In the front of our pump head is a hole through which a screwdriver can turn the rotor's shaft. In use it must be closed against splashes and dirt, and people must be able to open and close it with bare or gloved fingers.

The hole is 16.0 mm across at the front face and narrows inward with a draft of 0.5 degrees a side. It is free for 8.8 mm, down to a ball bearing. The shaft stands in its middle: 10 mm across, its end 3 mm behind the front face, turning at up to 350 rpm. Nothing may touch it. There is free space in front of the face. The head is glass-filled plastic, works at 0 to 40 °C and is wiped with 70% ethanol. Plan for 2,000 pieces a year, one for each pump.

A soft plug holds by its own squeeze and needs neither thread nor snap, so I mould it in TPE. It is 16.4 mm across for a 16.0 mm hole and has the same half degree of draft, so the squeeze of 0.4 mm is even over its whole length of 5 mm.

A solid plug of that length would run into the shaft, which begins 3 mm behind the face. The rear is therefore hollow, 12 mm across and 3.5 mm deep. Squeezed in, that leaves about 0.7 mm round the shaft and 1.5 mm before its end. The hollow also leaves a wall of 2.2 mm, which gives way more easily than a full disc when the plug is pushed in.

Without a stop, a thumb can push the plug in past flush, and after 1.5 mm, over which the hole's draft adds only 0.03 mm of squeeze, its floor rubs on the turning shaft. In front it therefore has a disc 20 mm across and 1.5 mm thick, which comes to rest on the head's front face, 2 mm wide all round the hole. The disc also doubles the floor's thickness to 3 mm, so the floor gives less under the thumb.

The disc stands only 1.5 mm proud of the head, so fingers would find little hold. A nub in its middle, 4 mm thick and 4.4 mm long with a rounded tip, serves to pull the plug out.

CAD program (CadQuery, mm):

```python
"""Shaft plug."""

from math import radians, tan
import cadquery as cq

DRAFT = 0.5
PIN_DRAFT = 2
DISC = 1.5  # thickness; rests on the head's front face at z = 0

slope = tan(radians(DRAFT))
pin_slope = tan(radians(PIN_DRAFT))

# Half section, radius against z
plug = (
    cq.Workplane("XZ")
    .polyline(
        [
            (0, -1.5),
            (12 / 2 - 3.5 * slope, -1.5),
            (12 / 2, -5),
            (16.4 / 2 - 5 * slope, -5),
            (16.4 / 2, 0),
            (20 / 2, 0),
            (20 / 2, DISC),
            (4 / 2, DISC),
            (4 / 2 - 4.4 * pin_slope, DISC + 4.4),
            (0, DISC + 4.4),
        ]
    )
    .close()
    .revolve(360, (0, 0), (0, 1))
    .faces(">Z")
    .edges()
    .fillet(1)
)

result = plug
```
